- Hangs a camera gimbal's roll joint from a horizontal tube above it. 200 a year.
- Datum: the roll axis, y backward, z up. y = 0 is 22.5 mm behind the joint's front.
- Tube: 25 mm, along y at z = 226. It is free from y = -95 to 36.
- Roll housing: 62 mm across, with a neck of 43 mm that passes backward through the column. Its rear face sits at y = 6.5. Six M3 screws on a 55 mm circle come from behind.
- On the back, y = 30: M3 threads for a controller at z = 37.5 and 119.5, and for a cover at z = ±27.5.
- Tube and roll axis must be parallel.
- The camera hangs in front: 18 N m at rest, 33 N m in flight, and about seven times the rest value in a 1 m/s touchdown.
- Low mass matters.

The load is almost pure bending, front to back, so depth pays. The column is 30 mm deep and 38 mm wide, with a triangulated front skin 5 mm thick and two side walls. Pockets hollow it from behind.

At the middle of a cell the modulus is about 790 mm³. Flight's 33 N m makes 42 MPa, and a touchdown's 126 N m makes 160 MPa before the windows' corners add their share. 6061-T6 yields near 275 MPa, so a harder landing is not for this part.

At the top the same moment tries to rock the column on its tube. I flare the front forward by 9 mm, so the clamp grips 39 mm instead of 30. Two M3 screws close its slit.

It is milled from front and back. The seats for tube and housing are then bored in one set-up, which makes them parallel, and the clamp is slit last.

The part in CadQuery (millimetres):

```python
"""Roll column. Hangs the roll housing from the tube above it. Its origin is on the roll axis, in its front face."""

import math
import cadquery as cq

HUB_HEIGHT = 501
PLATE_T = 2.5
POST_BOTTOM = -23.5
ADAPTER_SHOULDER = 9
RECEIVER_L = 35
PAN_TOP = HUB_HEIGHT + POST_BOTTOM - PLATE_T - ADAPTER_SHOULDER - RECEIVER_L
PAN_MOTOR_H = 35
GIMBAL_MOTOR_H = 22.5
TUBE_D = 25
TUBE_CLAMP_H = 30
SPIDER_Z = PAN_TOP - PAN_MOTOR_H + TUBE_CLAMP_H / 2
AXIS_Z = 185
COLUMN_T = 30
COLUMN_W = 38
HOUSING_D = 62
HOUSING_BACK = 29
HOUSING_NECK_D = 43
HOUSING_SCREW_CIRCLE = 55
COLUMN_CELLS, COLUMN_CELL_H, LATTICE_T, CONTROLLER_SCREWS = (58, 99, 140, 181), 41, 5, (37.5, 119.5)
PITCH = {2: 0.4, 2.5: 0.45, 3: 0.5, 4: 0.7, 5: 0.8}
CLEAR = {2: 2.4, 2.5: 2.9, 3: 3.4, 4: 4.5}


def polar(r, angle):
    return r * math.cos(math.radians(angle)), r * math.sin(math.radians(angle))


def circle_of(d, count, start=0):
    return [polar(d / 2, start + 360 * k / count) for k in range(count)]


def tapped(body, points, d, depth):
    """Blind threads, drilled four pitches deeper."""
    back = cq.Workplane("XZ", origin=(0, COLUMN_T, 0)).pushPoints(points)
    threads = back.circle(d / 2).extrude(depth)
    drills = (
        cq.Workplane("XZ", origin=(0, COLUMN_T, 0))
        .pushPoints(points)
        .circle((d - PITCH[d]) / 2)
        .extrude(depth + 4 * PITCH[d])
    )
    return body.cut(threads).cut(drills)


def seat(y, z, d, depth, lead=0.4):
    """Bores with a lead-in chamfer."""
    return (
        cq.Workplane("XY", origin=(0, y, z))
        .polyline([(0, 0), (d / 2 + lead, 0), (d / 2, lead), (d / 2, depth), (0, depth)])
        .close()
        .revolve(360, (0, 0, 0), (0, 1, 0))
    )


def window(points, r):
    """A polygon with rounded corners."""
    return cq.Workplane("XZ").polyline(points).close().extrude(50, both=True).edges("|Y").fillet(r)


CLAMP_SLIT = 2.2
COLUMN_RISE = SPIDER_Z - AXIS_Z
COLUMN_CLAMP_SCREWS, COLUMN_SCREW_Z, COLUMN_LUG, COLUMN_FLARE = (0, 21), COLUMN_RISE + 18.5, 7, 9
COLUMN_STEP = HOUSING_BACK - GIMBAL_MOTOR_H
HOUSING_SCREWS, ROLL_COVER_SCREWS = circle_of(HOUSING_SCREW_CIRCLE, 6), circle_of(HOUSING_SCREW_CIRCLE, 2, 90)

half, top, r = COLUMN_W / 2, COLUMN_SCREW_Z + 4, HOUSING_D / 2
neck = math.sqrt(r**2 - half**2)
shoulder = COLUMN_RISE + 12

front = (
    cq.Workplane("XZ")
    .polyline([
        (-half, 0), (half, 0), (half, shoulder), (COLUMN_LUG, shoulder),
        (COLUMN_LUG, top), (-COLUMN_LUG, top), (-COLUMN_LUG, shoulder), (-half, shoulder),
    ])
    .close()
    .extrude(50, both=True)
    .union(cq.Workplane("XZ").circle(r).extrude(50, both=True))
)
front = front.edges(
    cq.selectors.BoxSelector((-half - 1, -1, neck - 1), (half + 1, 1, neck + 1))
).fillet(8)
front = front.edges(
    cq.selectors.BoxSelector((-COLUMN_LUG - 1, -1, shoulder - 1), (COLUMN_LUG + 1, 1, shoulder + 1))
).fillet(3.2)

side_profile = (
    cq.Workplane("YZ")
    .polyline([
        (0, r + 1), (COLUMN_STEP, r + 1), (COLUMN_STEP, -r - 1), (COLUMN_T, -r - 1),
        (COLUMN_T, top), (-COLUMN_FLARE, top), (-COLUMN_FLARE, 200), (0, 138),
    ])
    .close()
    .extrude(40, both=True)
)
column = front.intersect(side_profile)

h = COLUMN_CELL_H / 2 - 2.5
for z in COLUMN_CELLS:
    for side in (-1, 1):
        column = column.cut(window([(side * 16.5, z - h), (side * 16.5, z + h), (side * 1.8, z)], 3.2))
        column = column.cut(
            window([(-13, z + side * (h - 0.5)), (13, z + side * (h - 0.5)), (0, z + side * 2)], 3.2)
        )
    # hollow behind the lattice
    column = column.cut(
        cq.Workplane("XZ", origin=(0, LATTICE_T, z))
        .rect(COLUMN_W - 4.6, COLUMN_CELL_H - 7)
        .extrude(-COLUMN_T)
        .edges("|Y")
        .fillet(6.5)
    )

column = column.cut(seat(COLUMN_STEP, 0, HOUSING_NECK_D, COLUMN_T))
column = column.cut(
    cq.Workplane("XZ").pushPoints(HOUSING_SCREWS).circle(CLEAR[3] / 2).extrude(-COLUMN_T)
)
column = tapped(column, ROLL_COVER_SCREWS, 3, 7)
column = column.cut(seat(-COLUMN_FLARE, COLUMN_RISE, TUBE_D, COLUMN_FLARE + COLUMN_T))
column = column.cut(
    cq.Workplane("XY", origin=(0, 15, COLUMN_RISE))
    .rect(CLAMP_SLIT, 50)
    .extrude(top - COLUMN_RISE)
)
clamp_screws = [(y, COLUMN_SCREW_Z) for y in COLUMN_CLAMP_SCREWS]
column = column.cut(cq.Workplane("YZ").pushPoints(clamp_screws).circle(CLEAR[3] / 2).extrude(COLUMN_LUG))
column = column.cut(cq.Workplane("YZ").pushPoints(clamp_screws).circle(3 / 2).extrude(-COLUMN_LUG))
column = tapped(column, [(0, z) for z in CONTROLLER_SCREWS], 3, 7)

result = column
```
